A camera ball hangs in a fork, and this shaft carries the fork in the roll bearings of the gimbal. Every cable to the ball passes through it. Heights start at its seat on the fork.

- The seat has a 9 mm centring hole and is free out to 29 mm diameter. M2 threads lie beneath it at x = ±9, y = ±4.7 mm.
- Bearings of 10 × 19 × 5 sit at 1.7 to 6.7 and 11.1 to 16.1 mm, with a spacer between the inner rings.
- Fixed motor windings and hub begin at 1.7 mm, out to 28 mm diameter.
- An M8 × 0.5 ring nut, 2.7 mm high, tightens on the second bearing.
- Plugs of 3.8 × 2.3 mm must pass through the shaft, inside a nylon liner with a 0.5 mm wall.
- The ball can be pushed sideways with 100 N, 46.2 mm from the seat.

Make 1,200 a year.

The plug sets the bore. It measures 4.4 mm across its corners, so a 6 mm bore with the liner in it leaves 5 mm and lets it pass. Both mouths are bevelled.

With a bearing seat of 9.99 mm, the wall is 2 mm. At the first bearing the moment is 100 N × 50.4 mm = 5 N m, or about 59 MPa. Under the M8 thread only about 0.7 mm remains, and the nut is tightened hard, so I use 7075, turned from bar.

The flange is 26 mm across, to reach round the four screws in their rectangle, and 1.4 mm thick, which keeps it 0.3 mm below the fixed windings. Nothing may stand above it, so the screws are countersunk. A step to 1.7 mm carries the first inner ring, and a 1 mm pilot centres the shaft on the fork.

The part in build123d (millimetres):

```python
"""Roll shaft."""

from typing import NamedTuple
from build123d import *

M2_CLEAR = 2.2
M2_SINK = 4.6
LEAD_IN = 0.3
SLIP_L = 13.5


class Wave(NamedTuple):
    """A wave washer, which preloads a joint's bearings."""

    outer: float
    bore: float
    sheet: float
    fitted: float  # heights
    free: float
    newtons: float


class Motor(NamedTuple):
    """A direct-drive joint. Heights count from the seat of the shaft's flange."""

    bore: float  # bearing: bore, outside, width
    outer: float
    width: float
    top: float  # far face of the second bearing
    land: float  # depth of the hub's shoulder between the bearings
    wave: Wave
    hollow: float  # shaft: bore, thread, flange, pilot
    thread: float
    flange: float
    pilot: float
    nut: float  # nut: thickness of its flange, its collar, and the encoder's magnet on that
    collar: float
    encoder: float
    tube: float  # stator: bore, outside, stack, its lower face, and the windings' overhang
    stator: float
    stack: float
    core_z: float
    winding: float
    ring: float  # magnet ring: outside, lower face
    ring_z: float
    back: float  # steel behind the stator's teeth, and behind the magnets
    yoke: float
    hub: float  # hub: flange, its near and far face, radius of its screws and of the lead hole
    under: float
    hub_z: float
    screws: float
    leads: float


ROLL = Motor(bore=10, outer=19, width=5, top=16.1, land=1.2, wave=Wave(18.6, 15.3, 0.25, 1, 1.7, 25),
             hollow=6, thread=8, flange=26, pilot=9, nut=0.7, collar=9.5, encoder=12.5,
             tube=21, stator=28, stack=6, core_z=2.6, winding=0.9, ring=31.4, ring_z=2.3, back=0.9, yoke=0.9,
             hub=29, under=9.8, hub_z=12.6, screws=12.6, leads=12.4)
FLANGE_T = 1.4
BEARING_Z = 1.7
ENCODER_T = 2
PILOT_L = 1
THREAD_UNDER, RUN_OUT = 0.3, 1  # a shaft's thread begins under the bearing's face, and runs out before the seat
SHAFT_PLAY = 0.01
YAW_MOUTH = 11
TONGUE_SCREWS = [(x, y) for x in (-9, 9) for y in (-4.7, 4.7)]


def section(*points, plane=Plane.XZ):
    """A closed outline through the points; a third number rounds that corner."""
    with BuildSketch(plane) as outline:
        Polygon(*[p[:2] for p in points], align=None)
        for p in (p for p in points if len(p) > 2):
            fillet(outline.vertices().sort_by_distance((p[0], p[1], 0))[0], p[2])
    return outline.sketch


def tip_z(m):
    """Where shaft, nut and encoder magnet end."""
    return m.top + m.nut + ENCODER_T


m = ROLL
screws = TONGUE_SCREWS
slip_ring = False

seat, end, bore, pilot = (m.bore - SHAFT_PLAY) / 2, m.thread / 2, m.hollow / 2, m.pilot / 2 - 0.02
step, tip = m.top - THREAD_UNDER - RUN_OUT, tip_z(m)
inside = [(bore + 0.2, tip), (bore, tip - 0.2), (bore, 0.5 - PILOT_L), (bore + 0.5, -PILOT_L)]
if slip_ring:  # its capsule stands on a shoulder of the bore
    inside = [*inside[:2], (bore, tip - SLIP_L), (YAW_MOUTH / 2, tip - SLIP_L), (YAW_MOUTH / 2, -PILOT_L)]
with BuildPart() as piece:
    revolve(section(*inside, (pilot - LEAD_IN, -PILOT_L), (pilot, LEAD_IN - PILOT_L), (pilot, 0), (m.flange / 2, 0), (m.flange / 2, FLANGE_T),
                    (seat + 0.7, FLANGE_T), (seat + 0.7, BEARING_Z), (seat, BEARING_Z), (seat, step - 0.2), (seat - 0.2, step),
                    (end, step), (end, tip - LEAD_IN), (end - LEAD_IN, tip)), Axis.Z)
    with Locations(*[(x, y, FLANGE_T) for x, y in screws]):
        CounterSinkHole(M2_CLEAR / 2, M2_SINK / 2, counter_sink_angle=90)

result = piece.part
```
